To tension a toothed belt on a seafloor crawler, a motor flange slides 3 mm along the face of a 12 mm aluminium plate and is then clamped. This piece anchors the M4 × 20 screw that draws the flange along with up to 750 N: the flange is 10 mm thick, has its M4 thread at half that height, and its edge lies 6.5 to 9.5 mm from the anchor's centre. The plate may be drilled to suit, but nothing may show on its far side; sea water reaches everything, the screw's angle may be a little off, and eight are needed a year.

The screw pulls 5 mm above the plate, so the anchor must resist bending and still let the screw find its own line. A round pin in a plain hole does both: it turns until the screw is straight.

I turn it from stainless 316 bar. The pin is 6 mm less 0.03 mm of play, and 11 mm long, so it ends 1 mm inside the far face. At its root 750 N × 5 mm gives 3.75 N m, or about 180 MPa. That is close to the 205 MPa yield of annealed bar, and clamping the motor does not take it off. Once the motor is clamped, the screw is therefore eased by half a turn, and the clamped flange holds the belt's pull.

The head is 12 mm across and 10 mm high, like the flange. Two milled flats, 8 mm apart, seat the screw's head squarely and leave at least 2.5 mm before the flange. The 4.5 mm hole crosses at half height, in line with the thread. The screw itself keeps the post in its hole, so it needs no other fastening.

The model, in CadQuery:

```python
"""Jack post. Its pin turns in the corner plate until the screw lines it up."""

import cadquery as cq

SLIP = 0.03
NOSE_FLANGE_T = 10
POST_HEAD = (12, 8)
POST_PIN = (6, 11)
CLEAR = {2.5: 2.9, 3: 3.4, 4: 4.5, 5: 5.5, 6: 6.6}

head = (
    cq.Workplane("XY")
    .circle(POST_HEAD[0] / 2)
    .extrude(NOSE_FLANGE_T)
    .faces(">Z")
    .chamfer(0.5)
    .intersect(cq.Workplane("XY").box(POST_HEAD[1], 2 * POST_HEAD[0], 2 * POST_PIN[1]))
)

pin = (
    cq.Workplane("XY")
    .circle((POST_PIN[0] - SLIP) / 2)
    .extrude(-POST_PIN[1])
    .faces("<Z")
    .chamfer(0.5)
)

screw_hole = (
    cq.Workplane("YZ", origin=(0, 0, NOSE_FLANGE_T / 2))
    .circle(CLEAR[4] / 2)
    .extrude(POST_HEAD[1], both=True)
)

result = head.union(pin).cut(screw_hole)
```
